People will pick our 13 kg robot up by the round plate on its deck. With a jerk, reckon on 220 N upward, shared by two M4 screws that pass through the 3 mm deck at y = ±90 mm from the plate's centre.

I want a piece under the deck that takes this pull from the screws to the deck's edges, where side walls hold the deck down with their inner faces at y = ±186 mm. It should bend less than 0.5 mm without help from the deck. Other screws limit you to x = ±80 mm, and cables to 30 mm below the deck. Keep it light. One a robot, 25 robots a year.

As a beam, the piece is pulled up at y = ±90 mm and held down by the deck near its ends. Each screw brings 110 N × 90 mm = 9.9 N·m. A flat strip of 60 x 3 mm would bend 11 mm under that, so it needs depth.

A channel 60 mm wide and 20 mm deep, in 2 mm sheet, has about 6,500 mm⁴. It bends 0.24 mm at the screws, at 23 MPa. The web lies flat against the deck and the legs point down, 10 mm clear of the cables.

It is 360 mm long. That brings its ends close to the walls and leaves 6 mm at each side for the seam inside the corner. Two 4.5 mm holes take the screws, so it needs no fixing of its own.

Laser-cut 5052-H32 with two bends is the simplest way to this section. Under a load from above it helps only between its screws; the deck carries that itself.

The part in CadQuery (millimetres):

```python
"""Deck stiffener."""

import cadquery as cq

THIN, THIN_R = 2, 2  # sheet and its inside bend radius
CLEAR = {2.5: 2.9, 3: 3.4, 4: 4.5, 5: 5.5}  # clearance holes
SPACER_CIRCLE = 180
STIFFENER_L, STIFFENER_W, STIFFENER_H = 360, 60, 20

inside = (
    cq.Workplane("XY", origin=(0, 0, -STIFFENER_H))
    .box(STIFFENER_W - 2 * THIN, STIFFENER_L, STIFFENER_H - THIN, centered=(True, True, False))
    .edges("|Y and >Z")
    .fillet(THIN_R)
)
channel = (
    cq.Workplane("XY", origin=(0, 0, -STIFFENER_H))
    .box(STIFFENER_W, STIFFENER_L, STIFFENER_H, centered=(True, True, False))
    .edges("|Y and >Z")
    .fillet(THIN_R + THIN)
    .cut(inside)
    .faces(">Z")
    .workplane(origin=(0, 0, 0))
    .rarray(1, SPACER_CIRCLE, 1, 2)
    .hole(CLEAR[4], THIN)
)

result = channel
```
